The door of a bench-top laboratory robot slides upwards, its weight balanced by gas springs. We need the piece that ends its travel, one at each side of the opening.

- After 400 mm of lift it meets the top edge of the door's bottom rail. The rail is 10 mm thick and spans the opening.
- It mounts on the chamber side of an aluminium post, 40 mm deep, covered by a 1 mm steel liner. Measured forward from the post's front edge, the rail's rear face is at 24 mm and the pane's back at 34 mm. The pane must not be touched.
- A plastic door guide, flush with the post under the liner, fills the first 22 mm ahead of it. It can't carry the stop.
- The user pushes with up to 50 N, and one stop may take it all. The door weighs 13 kg and may arrive moving.
- The door is lowered in from above first, so the stop is fitted afterwards, from inside the chamber.
- Ethanol and germicidal UV reach it.
- 400 a year.

The rail passes 24 mm ahead of the post, so the stop has to reach forward from it. A flat plate on edge does this without a bend, and the same piece serves both sides. It is laser cut from 5 mm 304 stainless, which withstands ethanol and UV.

The plate is 71 mm long: 40 mm lies against the post and 31 mm projects. That overlaps the rail by 7 mm and leaves 3 mm to the pane. The liner's thickness keeps it 1 mm off the plastic guide.

The push acts along the plate's 40 mm height, its stiff direction. At the front screw hole, 50 N x 39 mm on a section modulus of 1,330 mm³ gives 1.5 MPa. The rest is margin for a door that is thrown up, and that blow is to be tested.

Two 4.5 mm holes, 20 mm apart, take M4 screws into the post. Two screws stop the plate from turning under the push, and they go in from the chamber once the door hangs in its guides.

CAD program (CadQuery, mm):

```python
"""Door stop.

The post's front edge is at Y = -300, and forward is -Y. Z is up; the door's rail meets the stop's lower edge, at Z = 0.
"""

import cadquery as cq

FRONT = -340
PANE = 6
PANE_BACK = FRONT + PANE
CLEARANCE = {3: 3.4, 4: 4.5, 5: 5.5, 5.5: 6, 6: 6.6, 8: 9}

y0, y1 = PANE_BACK + 3, -260

stop = (
    cq.Workplane("YZ", origin=(0, (y0 + y1) / 2, 20))
    .box(y1 - y0, 40, 5)
    .edges("|X")
    .fillet(2)
    .faces(">X")
    .workplane(origin=(0, 0, 0))
    .pushPoints([(-290, 20), (-270, 20)])
    .hole(CLEARANCE[4])
)

result = stop
```
